This part ties belt, chest and shoulder straps of a walking suit together and carries its equipment on the wearer's back. His back turns 10° at a line 150.8 mm above the belt's centre.

Below that line, measured from the belt's centre, the belt is fixed at ±56 across and ±13 up. Two clutch units sit at +82 and −33, each on four M4 screws 66 mm square, and each sheds 10 W.

Above it, measured from the line, straps are fixed at ±56 across, 37.8 and 77.8 up, and the shoulder straps, 50 wide, at ±82, 189.8 and 209.8 up. Belt and straps are held by M4 screws in tee nuts, whose barrels are 5.5 mm across and 4 mm long. These pass through the 1.5 mm webbing of the belt and the straps at ±56 into the plate; in the 4 mm shoulder straps they end at its face. A box needs four M4 points, 70 by 134, centred 22 left and 200.8 up. A board needs four M3 points, 83 by 47, centred 34.8 up.

Leaning back puts 200 N at mid-span, over 350 mm. Hands and webbing touch the edges. Five a year.

One sheet with one bend follows the back and needs no joint between belt and shoulders. I laser-cut it from 3 mm 5052-H32, which takes the bend at a 3 mm inner radius and spreads the clutches' heat.

The body is 132 mm wide. At mid-span 200 N gives 200 × 350 / 4 = 17,500 N mm. Across two 6.2 mm strap holes the section modulus is 179 mm³, so the stress is 98 MPa. A 2 mm sheet would see 220 MPa and yield.

Ears widen the plate to 214 mm only where the shoulder straps need it. An 80 by 104 mm window behind the box saves about 65 g where bending is low.

Holes of 5.4 mm take M4 clinch nuts for the units and the box, so those screws go in from outside with the suit assembled. The outline and the window have 0.3 mm chamfers on both faces for hands and webbing, and the plate is anodised against sweat.

The model, in CadQuery:

```python
"""Back plate.

The places below are in the suit: x forward, z up from the floor. The plate itself is built in UPPER:
x to the wearer's right, y up from the floor, z away from his back, with z = 0 on the upper leg's outer face.
The bend line, from which the brief measures, is at y = 1184.25.
"""

import math
import cadquery as cq

SIDES = (-1, 1)
PELVIC_TILT = 10
WAIST = cq.Location((25, 0, 1015), (0, 1, 0), PELVIC_TILT)
CHEST_BACK = -57
WAIST_BACK = -110
WEB_T = 1.5
PAD_T = 5
PLATE_T = 3
SHOULDER_W = 50
M4_CLEAR = 4.5
TEE_HOLE = 6.2
PLATE_X = CHEST_BACK - PAD_T - WEB_T  # the face of the back plate toward the wearer
BELT_BACK = WAIST_BACK - PAD_T
PLATE_HALF, PLATE_TOP, PLATE_BOTTOM, PLATE_BEND_R = 66, 1462, -76, 3
PLATE_BREAK = 0.3  # chamfer round the outline and the window, which hands, straps and cables meet
SHOULDER_Y, SHOULDER_FIX_Z, SHOULDER_FIX_GAP, EAR_H = 82, 1384, 20, 44
STRAP_FIX_Y = 56
BELT_FIX_GAP = 26
CHEST_FIX_Z = 1222
UNDERARM_FIX_Z = 1262
FACING_BACK = cq.Location(cq.Plane((0, 0, 0), (0, -1, 0), (-1, 0, 0)))  # x to the wearer's right, y up
UPPER = cq.Location((PLATE_X - PLATE_T, 0, 0)) * FACING_BACK  # outer face of the plate, above and below its bend
LOWER = WAIST * cq.Location((BELT_BACK - WEB_T - PLATE_T, 0, 0)) * FACING_BACK
PLATE_RISE = (UPPER.toTuple()[0][0] - LOWER.toTuple()[0][0]) / math.sin(math.radians(PELVIC_TILT))  # belt line to bend
PLATE_BEND_Z = (LOWER * cq.Location((0, PLATE_RISE, 0))).toTuple()[0][2]
MOUNT_GAP = 66
UNIT_Y = (82, -MOUNT_GAP / 2)  # hip, knee: above the belt line
BOX_Z = 1390
HUB_X = -22
DRIVER_W = 92
DRIVER_H = 56
DRIVER_Z = 1219
BEND_TANGENT = PLATE_BEND_R * math.tan(math.radians(PELVIC_TILT / 2))
STRAP_FIXES = [(s * STRAP_FIX_Y, z) for z in (CHEST_FIX_Z, UNDERARM_FIX_Z) for s in SIDES]
CLINCH_HOLE, STANDOFF_HOLE = 5.4, 4.2  # M4 self-clinching nut, M3 self-clinching standoff

foot = PLATE_BEND_Z + BEND_TANGENT
top = PLATE_RISE - BEND_TANGENT
lower_plane = cq.Plane(UPPER.inverse * LOWER)


def on_lower(y, z):
    """A point of the lower leg's side view, as (y, z) of the plate."""
    p = lower_plane.toWorldCoords((0, y, z))
    return p.y, p.z


# the bent strip, drawn from the side
part = (
    cq.Workplane("YZ")
    .moveTo(PLATE_TOP, 0)
    .lineTo(foot, 0)
    .tangentArcPoint(on_lower(top, 0), relative=False)
    .lineTo(*on_lower(PLATE_BOTTOM, 0))
    .lineTo(*on_lower(PLATE_BOTTOM, -PLATE_T))
    .lineTo(*on_lower(top, -PLATE_T))
    .tangentArcPoint((foot, -PLATE_T), relative=False)
    .lineTo(PLATE_TOP, -PLATE_T)
    .close()
    .extrude(PLATE_HALF, both=True)
)

# ears for the shoulder straps
ears = (
    cq.Workplane("XY", origin=(0, SHOULDER_FIX_Z, 0))
    .rect(2 * SHOULDER_Y + SHOULDER_W, EAR_H)
    .extrude(-PLATE_T)
)
part = part.union(ears).edges("|Z").fillet(10)
part = part.edges(cq.selectors.ParallelDirSelector(lower_plane.zDir)).fillet(20)

# lightening window
window = (
    cq.Workplane("XY", origin=(0, BOX_Z - 5, 0))
    .rect(80, 104)
    .extrude(-PLATE_T)
    .edges("|Z")
    .fillet(15)
)
part = part.cut(window)

# every edge but those through the thickness and those across the bend
part = part.edges().filter(
    lambda e: all(abs(e.Length() - length) > 0.01 for length in (PLATE_T, 2 * PLATE_HALF))
).chamfer(PLATE_BREAK)

# holes of the upright leg
part = part.copyWorkplane(cq.Workplane("XY")).pushPoints(STRAP_FIXES).hole(TEE_HOLE)
part = (
    part.copyWorkplane(cq.Workplane("XY", origin=(0, SHOULDER_FIX_Z, 0)))
    .rarray(2 * SHOULDER_Y, SHOULDER_FIX_GAP, 2, 2)
    .hole(M4_CLEAR)
)
part = (
    part.copyWorkplane(cq.Workplane("XY", origin=(HUB_X, BOX_Z - 5, 0)))
    .rarray(70, 134, 2, 2)
    .hole(CLINCH_HOLE)
)
part = (
    part.copyWorkplane(cq.Workplane("XY", origin=(0, DRIVER_Z, 0)))
    .rarray(DRIVER_W - 9, DRIVER_H - 9, 2, 2)
    .hole(STANDOFF_HOLE)
)

# holes of the leg that lies on the belt and carries the clutch units
for y in UNIT_Y:
    part = (
        part.copyWorkplane(cq.Workplane(lower_plane).center(0, y))
        .rarray(MOUNT_GAP, MOUNT_GAP, 2, 2)
        .hole(CLINCH_HOLE)
    )
part = (
    part.copyWorkplane(cq.Workplane(lower_plane))
    .rarray(2 * STRAP_FIX_Y, BELT_FIX_GAP, 2, 2)
    .hole(TEE_HOLE)
)

result = part
```
